A two-armed lever is packed with each servo, to turn the shaft's motion into push and pull on control rods. Please design it.

The shaft ends in a spline of 21 V-shaped teeth, 4.8 mm over the tips, 4.25 mm at the roots and 2.5 mm long, including a 0.5 mm relief at the foot. An M2 x 4 screw with a 4 mm head goes into the shaft's end; the thread there is 5 mm deep. The top of the servo's case lies 4 mm below the shaft's tip. The rods end in 0.9 mm wire, and users want a choice of radii from 5 to 12 mm on either side.

The servo stalls at 0.34 N m. The user pushes the lever on by hand, and it must have no play. 100,000 a year, for outdoor models.

The worst bending comes from a rod in the outermost hole: 0.34 N m / 12.7 mm = 27 N, acting 9.2 mm from the hub's edge. There the arm is 4.6 mm wide and 1.8 mm thick, so it sees about 39 MPa. Glass-filled PA6 carries that, and moulding makes the spline and holes in one shot.

Each arm tapers toward a tip of 1.5 mm radius, 14.3 mm out. It has five 1.0 mm holes, from 4.7 to 12.7 mm in steps of 2 mm.

The hub is 5.5 mm high and keeps the arms well above the case. Its socket is 2.5 mm deep, as long as the spline, and 0.03 mm smaller, so it goes on without play; a bevel at the mouth finds the teeth. The other side has a well 5.2 mm across and 1.5 mm deep for the screw's head. That leaves a 1.5 mm floor under the head and 2.5 mm of screw in the shaft.

The part in build123d (millimetres):

```python
"""Straight horn, drawn upside down: z = 0 is the face away from the servo, and the hub stands up with its splined socket open at the top."""

import math
from build123d import *

DRAFT = 0.6
BLEND = 0.2
LEAD_IN = 0.3
SPLINE_D = 4.8
SPLINE_ROOT_D = 4.25
SPLINE_TEETH = 21
SPLINE_LAND, SPLINE_ROOT_LAND, SPLINE_CHAMFER = 0.12, 0.05, 0.35  # the lands that a 90 deg knurl leaves
SPLINE_RELIEF_D = 4.2
HORN_HUB_D, HORN_H, HORN_T, HORN_EDGE_R, HORN_CROTCH_R = 7, 5.5, 1.8, 0.3, 1
HORN_SOCKET_L, HORN_GRIP = 2.5, 0.03  # the sockets push onto the spline
HORN_SCREW_HOLE_D, HORN_WELL_D, HORN_WELL_DEPTH = 2.4, 5.2, 1.5
BAR_REACH, BAR_TIP_R, BAR_ROOT, BAR_HOLES, BAR_HOLE_D = 14.3, 1.5, 2.6, (4.7, 2, 5), 1.0
UP = (Align.CENTER, Align.CENTER, Align.MIN)


def lean(height, angle=DRAFT):
    """How far a drafted wall leans over that height."""
    return abs(height) * math.tan(math.radians(angle))


def post(at, radius, root_z, end_z, angle=DRAFT):
    """A drafted round boss or core pin with that radius at its end, thicker toward its root."""
    height = end_z - root_z
    return Solid.make_cone(radius + lean(height, angle), radius, abs(height), Plane((*at, root_z), x_dir=(1, 0, 0), z_dir=(0, 0, height)))


def mouth(at, d, z, way, size=LEAD_IN):
    """The lead-in of a hole that opens at z and runs that way (1 up, -1 down)."""
    return post(at, d / 2, z, z + way * size, 45)


def spline_outline(grip=0):
    """The V serration; with grip, that of a socket which is so much smaller across."""
    tip_r, root_r, step = (SPLINE_D - grip) / 2, (SPLINE_ROOT_D - grip) / 2, 2 * math.pi / SPLINE_TEETH
    land, root = SPLINE_LAND / SPLINE_D, SPLINE_ROOT_LAND / SPLINE_ROOT_D
    tooth = ((root_r, root - step / 2), (tip_r, -land), (tip_r, land), (root_r, step / 2 - root))
    with BuildSketch() as outline:
        Polygon(*[(r * math.cos(k * step + turn), r * math.sin(k * step + turn)) for k in range(SPLINE_TEETH) for r, turn in tooth], align=None)
    return outline.sketch


def horn_socket():
    """The splined socket with its lead-in; it opens at z = 0 and runs up."""
    with BuildPart() as socket:
        extrude(spline_outline(HORN_GRIP), amount=HORN_SOCKET_L)
        add(mouth((0, 0), SPLINE_RELIEF_D, 0, 1, SPLINE_CHAMFER))
    return socket.part


arms = 2
reach = BAR_REACH
tip_r = BAR_TIP_R
root = BAR_ROOT
holes = BAR_HOLES
hole_d = BAR_HOLE_D

first, pitch, count = holes
start = root if arms > 2 else 0
slope = math.atan2(root - tip_r, reach - tip_r - start)
nose = (reach - tip_r * (1 - math.sin(slope)), tip_r * math.cos(slope))
with BuildPart() as part:
    with BuildSketch() as outline:
        with PolarLocations(0, arms):
            Polygon((0, 0), (start, -root), (nose[0], -nose[1]), nose, (start, root), align=None)
        with PolarLocations(reach - tip_r, arms):
            Circle(tip_r)
        if arms > 2:
            fillet(outline.vertices().sort_by_distance((0, 0, 0))[:arms], HORN_CROTCH_R)
    extrude(amount=HORN_T)
    fillet(part.edges().group_by(Axis.Z)[0], HORN_EDGE_R)
    add(post((0, 0), HORN_HUB_D / 2, 0, HORN_H))
    fillet(part.edges().group_by(Axis.Z)[-1], BLEND)
    for k in range(count):
        with PolarLocations(first + k * pitch, arms):
            Hole(hole_d / 2)
    add(Pos(Z=HORN_H) * Rot(X=180) * horn_socket(), mode=Mode.SUBTRACT)
    Cylinder(HORN_WELL_D / 2, HORN_WELL_DEPTH, align=UP, mode=Mode.SUBTRACT)
    Hole(HORN_SCREW_HOLE_D / 2)

result = part.part
```
